- The moving barrel of a single-acting lift cylinder: its tube rises while piston and rod stand still.
- Quantity: two per truck, 600 a year.
- Datum: the open lower mouth. A closing cap sits 2,125 mm above it.
- Piston: 45 mm bore, 1,500 mm stroke. Its seal lip measures 45.8 mm before fitting and enters through the mouth.
- Gland: a 45.45 mm nose reaches 28 mm into the mouth and must centre there. At full stroke the piston stops against it.
- A threaded sleeve with a 55.3 mm socket is joined over the lowest 10 mm, with heat that can draw the mouth in.
- Outside, the tube slides through a 56 mm guide.
- Pressure: 18 MPa above the piston; only air below.

A seal has to slide along 1,500 mm of the bore, so I start from honed S355 cylinder tube, 55 x 45 mm, and saw it to 2,125 mm. At 18 MPa the bore's hoop stress is 18 x (55² + 45²) / (55² - 45²) = 91 MPa. At the end stop 28.6 kN pulls on the tube, only 38 MPa at its thinnest above the sleeve.

The mouth is finished after the sleeve is on. A 45.5 mm seat is ground for the gland's nose; it runs well past the joint, so any shrinkage there is removed.

A countersink opens to 49 mm and runs into a 15 degree cone that is wider than the seal's lip where it begins. A second short cone leads from seat to bore. The lip therefore meets no sharp edge.

The model, in FreeCAD:

```python
"""Cylinder tube."""

import math
import FreeCAD as App
import Part
from FreeCAD import Vector

MAST_TOP = 2590
TOP_T = 35
TOP_Z = MAST_TOP - TOP_T
BORE_D = 45
TUBE_D = 55
GLAND_Z = 315
SLEEVE_H = 60
CAP_H = 65
TUBE_Z = GLAND_Z + SLEEVE_H - 10
SEAL_LEAD = math.tan(math.radians(15))
TUBE_LEAD_L = 2.8
TUBE_SINK = 2  # a countersink runs on from that cone to 49
PILOT_D, PILOT_L = 45.5, 28  # the gland centres in a seat of the tube's mouth, which is ground after welding and reaches 18 past the sleeve's weld


def section(corners):
    """Half a round piece, as corners (radius, z), to revolve about Z."""
    points = [Vector(radius, 0, z) for radius, z in corners]
    return Part.Face(Part.makePolygon(points + points[:1]))


r, seat, top = BORE_D / 2, PILOT_D / 2, TOP_Z - CAP_H - TUBE_Z
knee = (r + TUBE_SINK - seat - TUBE_LEAD_L * SEAL_LEAD) / (1 - SEAL_LEAD)
mouth = [(r, PILOT_L + 2), (seat, PILOT_L + 1), (seat, TUBE_LEAD_L), (r + TUBE_SINK - knee, knee), (r + TUBE_SINK, 0)]
profile = section([*mouth, (TUBE_D / 2, 0), (TUBE_D / 2, top), (r, top)])

result = profile.revolve(Vector(0, 0, 0), Vector(0, 0, 1), 360)
Part.show(result)
```
